The tool flange of a swivel unit has a wiring room that opens into its tool face and needs a removable lid, 600 a year. From the flange's centre, the opening is two legs at x ±25 to ±34.5 mm, reaching y ±35, joined by a middle 27 mm wide. M3 threads sit at (±20.5, ±26). The tool uses M5 threads at (±11.5, ±30) and 8 mm seats at (0, ±24), which must stay free on the flange's own face. The flange is 77 × 81 mm and will be recessed to suit, 3.2 mm deep at most for the lid. A 1 mm rubber gasket lies under the lid, water must stay out, and the tool must not bear on it.

A plain rectangle would cover the tool's threads and seats, so the lid is an H. Its legs start 16.2 mm from the centre, beyond the M5 threads, and its 33.6 mm wide bar stops short of the 8 mm seats. Overall it measures 73.6 × 75.6 mm, which overlaps the opening for the gasket and leaves a rim of flange round it.

I use 3 mm sheet. It takes countersunk M3 heads and sits 0.2 mm below the tool face, so the tool bolts to the flange alone. The four screws pull the lid down onto metal lands beside the gasket, which sets the rubber's squeeze whatever the fitter's torque.

Laser cutting gives the H outline from 5052-H32 without a tool. The holes are then drilled and countersunk, and the lid is anodised black.

The model, in CadQuery:

```python
"""Flange cover. Its countersunk outer face, toward the tool, lies at z = 0, and z runs into the flange."""

import cadquery as cq

BOTH = (-1, 1)
SUNK_HEAD = 6.72  # ISO 10642 M3

COVER = 3
COVER_PLAY = 0.2
LID_LEG, LID_BAR, LID_REACH, LID_CORNER = (16, 37), 17, 38, 4
LID_SCREWS = [(sx * 20.5, sy * 26) for sx in BOTH for sy in BOTH]


def h_shape(leg, bar, reach, corner, thickness, play=0.0):
    """Two legs along y, from leg[0] to leg[1] on each side, tied by a bar."""
    legs = (
        cq.Workplane("XY")
        .pushPoints([(s * sum(leg) / 2, 0) for s in BOTH])
        .rect(leg[1] - leg[0] - 2 * play, 2 * (reach - play))
        .extrude(thickness)
    )
    tie = cq.Workplane("XY").rect(sum(leg), 2 * (bar - play)).extrude(thickness)
    inner = cq.selectors.BoxSelector(
        (-leg[0] - 1, -bar - 1, -1), (leg[0] + 1, bar + 1, thickness + 1)
    )
    return (
        legs.union(tie)
        .edges("|Z").edges(inner).fillet(corner + play)
        .edges("|Z").edges("<Y or >Y").fillet(corner - play)
    )


cover = (
    h_shape(LID_LEG, LID_BAR, LID_REACH, LID_CORNER, COVER, COVER_PLAY)
    .faces("<Z")
    .workplane(origin=(0, 0, 0))
    .pushPoints(LID_SCREWS)
    .cskHole(3.4, SUNK_HEAD, 90)
)

result = cover
```
